Inside a robot's wrist, the drive of the last axis turns two right-angled corners at 1:1, and three equal gear shafts are used for it, so 4,500 a year. Measured from the point where the axes cross, each shaft meets a 16-tooth gear of module 2 and must turn inside a 36 mm bore; a bearing or a reducer's input gear, both of 12 mm bore, begins at 22 mm, and a 4 mm key drives or is driven between 48 and 60 mm, with an M5 screw pulling from the shaft's end near 62 mm. Torque peaks at 6.5 N·m and speed at 4,800 rpm, in grease; the mesh must be adjustable at assembly, and the shop can neither grind or lap teeth nor cut spiral ones.

Spiral teeth are out, so these are straight. Gear and shaft are one piece of 16MnCr5: a separate gear on a 12 mm shaft would need another key and more length. The blank is turned and the teeth milled, then case-hardened and polished; the 12 mm seat is ground. The M5 thread is masked from the carburising: only 1 mm of steel lies between it and the keyseat, and a case from both sides would make that brittle.

The teeth are stubby, 0.9 module above the pitch line and 1.1 below, and 5.5 mm wide. At peak torque they carry 6.5 N·m / 14 mm = 460 N. The crown is 34.5 mm across, which leaves 0.75 mm all round in the 36 mm bore.

The shoulder ends at 21.5 mm. The 0.5 mm up to the neighbour is for a shim, picked at assembly to set the mesh. Pitch-line speed is π × 0.032 × 80 = 8 m/s, high for unlapped straight teeth, so noise has to be tested.

The model, in CadQuery:

```python
"""Short bevel."""

import math
import cadquery as cq

LEAD = 0.5  # lead-in chamfer
PRESSURE_ANGLE, BACKLASH = 20, 0.06


def sin(degrees):
    return math.sin(math.radians(degrees))


def cos(degrees):
    return math.cos(math.radians(degrees))


def polar(radius, angle):
    return radius * cos(angle), radius * sin(angle)


def half_tooth(module, teeth, radius, backlash):
    """Half the angle that an involute tooth takes up at this radius."""
    pitch = module * teeth / 2
    involute = lambda angle: math.tan(angle) - angle
    pressure = math.acos(min(pitch * cos(PRESSURE_ANGLE) / radius, 1))
    return math.degrees((math.pi * module / 2 - backlash) / (2 * pitch) + involute(math.radians(PRESSURE_ANGLE)) - involute(pressure))


SLEEVE_START = 22
MODULE, TEETH = 2, 16
FRONT, RECESS, BACK, END = 11.1, 15, 20, 61.5
DEDENDUM = 1.1
SHIM = 0.5
SHOULDER = SLEEVE_START - SHIM


def mitre_gap(height=1.2):
    """The gap's outline on the back cone's tangent plane, on the +x side."""
    reach = MODULE * TEETH / 2 / sin(45)
    teeth = TEETH / cos(45)
    root, top = reach - DEDENDUM * MODULE, reach + height * MODULE
    foot = reach * cos(PRESSURE_ANGLE)
    radii = [root, foot, (foot + top) / 2, top]
    right, left = [
        [polar(r, side * (180 / teeth - half_tooth(MODULE, teeth, r, BACKLASH))) for r in radii]
        for side in (-1, 1)
    ]
    back_plane = cq.Plane(origin=(0, 0, reach / cos(45)), xDir=(1, 0, -1), normal=(1, 0, 1))
    return (
        cq.Workplane(back_plane)
        .moveTo(*right[0])
        .lineTo(*right[1])
        .threePointArc(right[2], right[3])
        .lineTo(*left[3])
        .threePointArc(left[2], left[1])
        .lineTo(*left[0])
        .close()
        .val()
    )


# turned blank
shaft = (
    cq.Workplane("XZ")
    .polyline([
        (12, FRONT),
        (13.05, FRONT),
        (17.25, 14.7),
        (17.25, 15.7),
        (12.95, BACK),
        (7.75, BACK),
        (7.75, SHOULDER - LEAD),
        (7.75 - LEAD, SHOULDER),
        (6, SHOULDER),
        (6, END - LEAD),
        (6 - LEAD, END),
        (0, END),
        (0, RECESS),
        (12, RECESS),
    ])
    .close()
    .revolve(360, (0, 0, 0), (0, 1, 0))
)

# keyseat, 4 wide and 2.5 deep
keyseat = cq.Workplane("YZ", origin=(6 - 2.5, 0, 54)).slot2D(12, 4, 90).extrude(4)
shaft = shaft.cut(keyseat)

# M5 thread, 11 deep, in a 4.2 drilled hole
tapped = (
    cq.Workplane("XZ", origin=(0, 0, END))
    .polyline([(0, 0), (0, -14.66), (2.1, -13.4), (2.1, -11), (2.5, -11), (2.5, 0)])
    .close()
    .revolve(360, (0, 0, 0), (0, 1, 0))
)
shaft = shaft.cut(tapped)

# teeth
outline = mitre_gap()
gap = cq.Workplane(obj=cq.Solid.makeLoft([outline.scale(f) for f in (0.6, 1.2)], True))
for k in range(TEETH):
    shaft = shaft.cut(gap.rotate((0, 0, 0), (0, 0, 1), k * 360 / TEETH), clean=False)

result = shaft
```
